An open-bottomed steel box has to be divided into sixteen equal cells, each fed with about 0.9 kW at 2,450 MHz. You are designing the divider.

The box measures 798 x 798 mm inside and is 104 mm deep, with a flat roof plate on top. We build it round the dividers: the four walls are set against their ends, and then the roof goes on. The cells are square, four by four, at a pitch of 200 mm. The dividers reach from wall to wall and from the roof to the open edge, which hangs 30 mm above asphalt at up to 190 °C.

Microwave current flows across every joint, so none may stay open, including where dividers cross. Steam and bitumen fumes rise into the cells all day. The only loads are the dividers' own weight and the shaking on the road. The yearly number is 120, and one shape for all would help us.

Six identical strips, three each way, make the sixteen cells. Each is 798 x 104 mm, laser cut from 2 mm stainless 304, which stands the steam and can be TIG welded along thin edges.

Three slots at a 200 mm pitch run from one long edge to half depth. One set is turned over and dropped into the other, so the strips hold each other square before welding. The slots are 2.2 mm wide for a 2 mm sheet: enough to slide together, and narrow enough for a weld to close. They are 52.1 mm deep, 0.1 mm past the middle, so the edges come level.

Between strips, and between a strip and the box wall, each cell is 198 mm wide. Every crossing, and every edge that meets the box, is then welded from end to end.

The model, in FreeCAD:

```python
"""Lattice strip."""

import FreeCAD as App
import Part
from FreeCAD import Vector

PITCH, CELLS, LATTICE_T = 200, 4, 2
LATTICE_Z = (30, 134)
LATTICE_HALF = PITCH * CELLS / 2 + LATTICE_T / 2


def pads(span, size, centres=((0, 0),)):
    width, height = size
    return [
        Part.makeBox(width, max(span) - min(span), height,
                     Vector(x - width / 2, min(span), z - height / 2))
        for x, z in centres
    ]


def grid(us, vs):
    return [(u, v) for u in us for v in vs]


def either(size):
    return (-size, size)


LATTICE_H = LATTICE_Z[1] - LATTICE_Z[0]


def make_lattice_strip():
    span = either(LATTICE_T / 2)
    strip = pads(span, (2 * (LATTICE_HALF - LATTICE_T), LATTICE_H))[0]
    slots = pads(span, (LATTICE_T + 0.2, LATTICE_H), grid((-PITCH, 0, PITCH), [LATTICE_H / 2 - 0.1]))
    return strip.cut(slots)


result = make_lattice_strip()
Part.show(result)
```
